We need a top cover for a half-rack pump controller, 1,500 a year. Measure x back from the front panel, y from the centre line (positive to the right, seen from behind) and z up from the underside.

The case below is 403 long. Its corner flanges have outer faces at y ±95.5, with M3 threads at x 10 and 393, z 100, on both sides. M4 threads at (8, 0) and (392, 49.5) lie just under z 109.5. The side panels end at z 90.5.

The unit slides through an opening 196 wide, and other units stand against both sides. A fan at the back draws about 0.7 m³/min, and all of it must enter through this cover. The air should first meet the amplifier board, at x 26 to 140. No 12 mm finger may get in. One technician lifts the unit, so weight counts. The top is wiped with alcohol.

Aluminium, 1.5 mm thick, keeps the cover near 0.35 kg; steel would be about 1 kg. It is turret punched, folded and powder coated.

Coated all over, the cover would have no sure earth: the case holds 200 V mains wiring, and the coat would insulate the cover from its screws, so a loose wire could make the top live. A circle 10 mm across is therefore masked bare on the outside round each of the two M4 holes, and a toothed washer, 8 mm across, goes under each M4 screw head, to bond the cover to the earthed case.

Two legs, 20 mm deep, reach down to z 91 and leave a 0.5 mm seam above the side panels. Inside, they clear the flanges by 0.3 mm a side. The outside width is 194.6 mm, so countersunk side screws are needed to keep within the opening.

With neighbours at the sides, the air inlet goes in the top, at the front end. There are 72 slots of 20 x 4 mm, in nine rows of eight between x 15 and 76. Each opens 76.6 mm², 5,500 mm² in all, so the air enters at about 2.1 m/s. A 4 mm slot stops a finger. Webs of 3.2 mm between rows and 2 mm between slot ends hold the field together.

The part in FreeCAD (millimetres):

```python
"""Cover."""

import FreeCAD as App
import Part
from FreeCAD import Vector

LENGTH, WIDTH, HEIGHT = 403, 194, 111
SKIN = 1.5
CEILING = HEIGHT - SKIN
PLAY = 0.3
COVER_WIDTH = WIDTH + 2 * PLAY
COVER_LEG = 20
SLOT, SLOT_PITCH, SLOT_COUNT, SLOT_FIELD_X = (20, 4), (7.2, 22), (9, 8), 45.5
TOP_SCREWS = [(8, 0), (392, 49.5)]  # outside masked bare, 10 across, for toothed washers that earth the cover
COVER_SCREWS = [(x, 100) for x in (10, LENGTH - 10)]  # (x, z) on both sides
CLEAR = {2.5: 2.7, 3: 3.4, 4: 4.5}  # holes by thread size
COUNTERSINK = 5.6


def hood(width, top, radius):
    """A block from the lower edge of the legs to top, its long upper edges rounded."""
    bottom = HEIGHT - COVER_LEG
    block = Part.makeBox(LENGTH, width, top - bottom, Vector(0, -width / 2, bottom))
    edges = [e for e in block.Edges
             if abs(e.CenterOfMass.z - top) < 1e-6 and abs(e.Length - LENGTH) < 1e-6]
    return block.makeFillet(radius, edges)


def slot(length, width):
    """A slot along y through the top skin, centred on the z axis."""
    r = width / 2
    y = length / 2 - r
    outline = Part.Wire([
        Part.LineSegment(Vector(r, -y, CEILING), Vector(r, y, CEILING)).toShape(),
        Part.Arc(Vector(r, y, CEILING), Vector(0, y + r, CEILING), Vector(-r, y, CEILING)).toShape(),
        Part.LineSegment(Vector(-r, y, CEILING), Vector(-r, -y, CEILING)).toShape(),
        Part.Arc(Vector(-r, -y, CEILING), Vector(0, -y - r, CEILING), Vector(r, -y, CEILING)).toShape(),
    ])
    return Part.Face(outline).extrude(Vector(0, 0, SKIN))


def countersunk(at, direction):
    """A countersunk hole through the skin, from its outer face along direction."""
    r, sink_r = CLEAR[3] / 2, COUNTERSINK / 2
    depth = sink_r - r  # 90 degree countersink
    sink = Part.makeCone(sink_r, r, depth, at, direction)
    hole = Part.makeCylinder(r, SKIN - depth, at + direction * depth, direction)
    return sink.fuse(hole)


cover = hood(COVER_WIDTH, HEIGHT, 2 * SKIN).cut(hood(COVER_WIDTH - 2 * SKIN, CEILING, SKIN))

cuts = []
one_slot = slot(*SLOT)
for i in range(SLOT_COUNT[0]):
    for j in range(SLOT_COUNT[1]):
        x = SLOT_FIELD_X + (i - (SLOT_COUNT[0] - 1) / 2) * SLOT_PITCH[0]
        y = (j - (SLOT_COUNT[1] - 1) / 2) * SLOT_PITCH[1]
        cuts.append(one_slot.translated(Vector(x, y, 0)))
for x, y in TOP_SCREWS:
    cuts.append(Part.makeCylinder(CLEAR[4] / 2, SKIN, Vector(x, y, CEILING)))
for side in (-1, 1):
    for x, z in COVER_SCREWS:
        cuts.append(countersunk(Vector(x, side * COVER_WIDTH / 2, z), Vector(0, -side, 0)))

result = cover.cut(cuts).removeSplitter()
Part.show(result)
```
